Behind each large joint of a milking arm, a plastic cap covers the electronics and has to keep out splash and wash water. The housing is a round barrel, 124 mm outside and 117 mm inside at its rim, cut off on a slope of 20° to the square. The cap's 2.5 mm wide edge runs parallel to that slope. Four screws pull the cap down on metal pillars, so a gap of 2.1 mm always remains, and this seal fills it. Tongues on the cap reach into the housing's bore and must pass freely. The cap is taken off for service and put back. 30 seals a year.

The gap is fixed by the pillars, so the seal must be soft enough to take up its unevenness. Closed-cell EPDM foam, 3 mm thick, is squeezed to 2.1 mm, which is 30 %. It stands water and lets none through its cells.

A sloping cut through a round barrel is an ellipse. The outline is 123.8 mm across the slope and 131.7 mm along it; a round ring would miss the rim by 4 mm at both ends. The housing's bore is 117 by 124.5 mm on the same slope.

The opening is larger than the bore, 118 by 126.5 mm, so that the cap's tongues pass freely. The foam's edge is square to the sheet, not upright like the bore, so at the high end of the slope its top leans in by 3 mm x sin 20° = 1.0 mm. The seal is placed 0.4 mm toward the high end to share this out, but the tongues have only 0.15 mm of play in the bore, so in an opening of the bore's size they would still catch the foam by about 0.5 mm there and 0.2 mm at the low end. This one clears them by at least 0.4 mm, and leaves a strip 2.6 to 2.9 mm wide.

Such a narrow strip will not stay in place by itself. The foam is self-adhesive and is stuck to the housing, where it remains when the cap comes off.

It is laser-cut flat from sheet, since 30 a year do not pay for a cutting die.

The model, in CadQuery:

```python
"""Large cap gasket."""

import math
import cadquery as cq

d, wall, slant = 124, 4, 20
GASKET_T = 3
GASKET_PLAY = 0.5  # the opening is larger than the bore by this on each side, so that the cap's tongues pass
room_r = d / 2 - wall
lip_r = room_r + 0.5  # the bore that centres the cap


def gasket_ovals(d, lip_r, slant):
    """Half axes of the outline and of the opening, which is longer by the lean of its square-cut edge."""
    slant = math.radians(slant)
    rim, bore = [(r, r / math.cos(slant)) for r in (d / 2 - 0.1, lip_r)]
    return [rim, (bore[0] + GASKET_PLAY, bore[1] + GASKET_PLAY + GASKET_T / 2 * math.sin(slant))]


outside, inside = gasket_ovals(d, lip_r, slant)
gasket = cq.Workplane("XY").ellipse(*outside).ellipse(*inside).extrude(GASKET_T)

result = gasket
```
